Please draw the front length of a stacker's fork, which narrows so that it finds the pallet's opening. Two a truck, 240 a year.

x runs from the fork heel, z from the floor with the fork lowered. At x = 660 it continues a fork that is an inverted channel, 186 wide and 58 deep, top at 90, in 6 mm steel with inner bend radii of 10. At x = 1,100 it meets a nose 110 wide and 46 deep, with the same top.

A leg lies inside the lowered fork: 130 wide, up to z = 80, ending at x = 830. It carries a wheel of 85 diameter and 76 width at x = 780, which stands on the floor. Nothing may touch as the fork comes down.

Half of 1,200 kg lies evenly over 1,200 mm of fork, and the fork is held only at its heel. Pallets scrape along the top and sides.

Continuing the channel in the same 6 mm S355 keeps the section whole across the joint. The part is laser-cut, and both flanges are bent down with the fork's own radius of 10.

Each side slants in by 4.9°, from 186 to 110 wide. Where the leg ends, the flanges still clear it by 7 mm. They keep their full depth to x = 950, then rise to the nose's 46.

The wheel's top is at 85, but the plate's underside is at 84. A window of 86 by 104 lets the wheel in.

The load beyond the knee, 4.9 N/mm over 540 mm, bends it with 0.72 kN m, which is about 67 MPa in the full channel. The window's section bears less, because less load lies beyond it.

The rear end is cut to a mitre over top, bends and flanges, so it meets the fork face to face. It is butt-welded right through and ground flush, and pallets don't catch on it. It is then powder-coated.

CAD program (CadQuery, mm):

```python
"""Fork taper. Butt-welded to the fork from both sides and ground flush: the knee has the whole channel's section, at 67 MPa under the rated load."""

import math
import cadquery as cq

Z = cq.Vector(0, 0, 1)


def tan(degrees):
    return math.tan(math.radians(degrees))


def both_ways(half):
    """A whole outline from the half of it whose second coordinate is positive."""
    return [*half, *((x, -y) for x, y in reversed(half))]


LOAD_X = 780
FORK_TOP, FORK_H, FORK_W, FORK_T, FORK_R = 90, 58, 186, 6, 10
FORK_TAPER = 660
FORK_RISE = 950
FORK_NOSE = 1100
NOSE_W = 110
NOSE_H = 46
KNEE_ANGLE = math.degrees(math.atan2((FORK_W - NOSE_W) / 2, FORK_NOSE - FORK_TAPER))
WINDOW_L, WINDOW_W = 86, 104
CARRIAGE_X1 = -93


def fold(a, along, length, t, r, shape):
    """A flange folded down from the left edge of a sheet's outer face, with its bend; shape is its flat part."""
    outward = Z.cross(along)
    axis = a - Z * (t + r)
    c = math.sqrt(0.5)
    bend = (
        cq.Workplane(cq.Plane(axis, outward, along))
        .moveTo(0, r)
        .lineTo(0, r + t)
        .threePointArc(((r + t) * c, (r + t) * c), (r + t, 0))
        .lineTo(r, 0)
        .threePointArc((r * c, r * c), (0, r))
        .close()
        .extrude(length)
    )
    flat = cq.Workplane(cq.Plane(axis + outward * (t + r), along, outward)).polyline(shape).close().extrude(-t)
    return bend.union(flat)


def fork_half_width(x):
    return FORK_W / 2 - (x - FORK_TAPER) * tan(KNEE_ANGLE)


def behind_the_knee():
    """It ends in the mitre on which the fork's two lengths meet, face to face over top, bends and flanges."""
    flat, over = FORK_W / 2 - FORK_T - FORK_R, 20
    points = both_ways([(CARRIAGE_X1, flat + over), (FORK_TAPER + over * tan(KNEE_ANGLE / 2), flat + over), (FORK_TAPER, flat)])
    return cq.Workplane("XY").polyline(points).close().extrude(FORK_TOP + 1)


t, r, spare = FORK_T, FORK_R, 5
leg = FORK_H - t - r
edge = [(x, fork_half_width(x) - t - r) for x in (FORK_TAPER - spare, FORK_NOSE)]

top = cq.Workplane("XY", origin=(0, 0, FORK_TOP)).polyline(both_ways(edge)).close().extrude(-t)
window = (
    cq.Workplane("XY", origin=(LOAD_X, 0, FORK_TOP))
    .rect(WINDOW_L, WINDOW_W)
    .extrude(-t)
    .edges("|Z")
    .fillet(4)
)

a, end = (cq.Vector(x, y, FORK_TOP) for x, y in edge)
along = (end - a).normalized()
length = (end - a).Length - (t + r) * tan(KNEE_ANGLE)
shape = [(0, 0), (length, 0), (length, NOSE_H - t - r), (FORK_RISE - FORK_TAPER + spare, leg), (0, leg)]
flange = fold(a, along, length, t, r, shape)

result = top.cut(window).union(flange).union(flange.mirror("XZ")).cut(behind_the_knee())
```
